- Clamps the rear of a 9.5 kg reactor's lower yoke and bolts it to a cabinet plate. Datum: plate surface, core's rear face, core's centreline.
- Core face: flat, 1 to 26 mm up. The foot touches it bare and earths it. Insulating sheets overhang from 26 mm up.
- M5 clamp screws with 12 mm washers: 76 mm either side, 11.5 mm up. A third is central, 17 mm up, in an insulating bush (spigot 6.9 × 2.5 mm, flange 12 mm).
- M6 plate bolts: 34.5 mm either side, 26.75 mm behind the face.
- One upright M5 clinch stud for the earth lug, tightened from above. A board overhead reaches 77 mm either side and 22 mm behind the face.
- Cable pull and weight, tipping over the front foot's bend: (190 N × 155 mm + 93 N × 72 mm) / 83 mm = 440 N of lift.
- Damp, dusty air at 40 °C.
- 2,000 a year, without a dedicated die.

An upright face on the core and a flat one on the plate make an angle. With no die allowed, it is laser cut and bent from 3 mm DC01, then zinc plated against damp.

If only 40 mm of width works at each bolt, the bend sees 440 N × 25 mm / (80 × 3² / 6 mm³) = 92 MPa, below the steel's 140 MPa minimum yield. The sheet also takes the bush's whole 2.5 mm spigot.

The upright is 23.5 mm high: it backs the bush's flange, which reaches 23 mm, and stays 2.5 mm under the sheets. The 2.5 mm inside radius ends 5.5 mm up, just where the outer washers begin. Those screw holes lie close to the bend, so they are drilled after it.

The base is 35 mm deep, so a 12 mm washer sits fully on it. Its 7 mm slots are open and leave the bolts play in depth.

The earth stud stands 85 mm out, past the board's end, so a socket reaches it. The 185 mm length leaves 5 mm of steel beside its hole.

The model, in build123d:

```python
"""Rear foot."""

from build123d import *

FOOT_L, FOOT_W, FOOT_H, FOOT_T = 185, 35, 23.5, 3
FOOT_R = 2.5  # the brake's inside radius
SLOT_PITCH, SLOT_W, SLOT_IN = 69, 7, 14
SIDE_SCREWS = [(hand * 76, 11.5) for hand in (-1, 1)]  # outside the core's shoulders
MID_SCREW = (0, 17)  # through the void between the core's wound loops
FOOT_HOLE = 5.5
EARTH_X = 85
EARTH_OUT = 26
EARTH_D = 5
BUSH_D = 7


def make_foot():
    """The face that grips the core lies on y = 0."""
    with BuildPart() as foot:
        with BuildSketch(Plane.YZ) as angle:
            Rectangle(FOOT_W, FOOT_T, align=(Align.MAX, Align.MIN))
            Rectangle(FOOT_T, FOOT_H, align=(Align.MAX, Align.MIN))
            fillet(angle.vertices().sort_by_distance((0, 0))[0], FOOT_R + FOOT_T)
            fillet(angle.vertices().sort_by_distance((-FOOT_T, FOOT_T))[0], FOOT_R)
        extrude(amount=FOOT_L / 2, both=True)
        with BuildSketch():
            with Locations((-SLOT_PITCH / 2, -FOOT_W), (SLOT_PITCH / 2, -FOOT_W)):
                SlotCenterToCenter(2 * SLOT_IN, SLOT_W, rotation=90)
        extrude(amount=FOOT_T, mode=Mode.SUBTRACT)
        with BuildSketch(Plane.XZ):
            with Locations(SIDE_SCREWS):
                Circle(FOOT_HOLE / 2)
            with Locations(MID_SCREW):
                Circle(BUSH_D / 2)
        extrude(amount=FOOT_T, mode=Mode.SUBTRACT)
    return foot.part


with BuildPart() as foot:
    add(make_foot())
    with Locations((-EARTH_X, -EARTH_OUT)):
        Hole(EARTH_D / 2)

result = foot.part
```
